We need the member that ties the left and right legs of a conveyor stand together. The legs are 40 mm square, and their facing sides are 820 mm apart. Side rails lie across the leg tops, so at the ends of the stand the member must not rise above them, and it should not stand out beyond the legs' 40 mm width.

When someone leans on the conveyor, each end of the member has to pass 94 N·m into its leg, in the upright plane through both legs. The hall is dry and indoors. Each stand takes five, at different heights, so 500 a year. They should all be identical.

The job is bending at the two ends, in a member as wide as the leg. I use S235 square tube, 40 x 40 x 2 mm, sawn square to 820 mm and MIG welded to the legs. Its sides then line up with theirs.

The section modulus is about 3.6 cm³, so 94 N·m gives 26 MPa, far below the 235 MPa yield. A thicker wall would only add mass.

Welding both ends closes the tube. Air heated by the last weld would blow out through the bead, so one wall has a 5 mm vent, 60 mm from an end. Fitted with the vent underneath, it doesn't collect dust. The same cut and hole serve all five positions.

The part in CadQuery (millimetres):

```python
"""Cross tube."""

import cadquery as cq

WIDTH = 900
TUBE = 40
WALL = 2
TUBE_R = 2.5
VENT_D, VENT_AT = 5, 60  # lets air out of each closed tube
INSIDE = WIDTH - 2 * TUBE
VENT = [(VENT_AT, VENT_D)]
size = TUBE
length = INSIDE
holes = VENT
wall = WALL
corner = TUBE_R

bore = (
    cq.Workplane("XY")
    .rect(size - 2 * wall, size - 2 * wall)
    .extrude(length)
    .edges("|Z")
    .fillet(corner - wall)
)
tube = (
    cq.Workplane("XY")
    .rect(size, size)
    .extrude(length)
    .edges("|Z")
    .fillet(corner)
    .cut(bore)
)
for z, d in holes:
    tube = tube.cut(cq.Workplane("XZ").center(0, z).circle(d / 2).extrude(-size))

result = tube
```
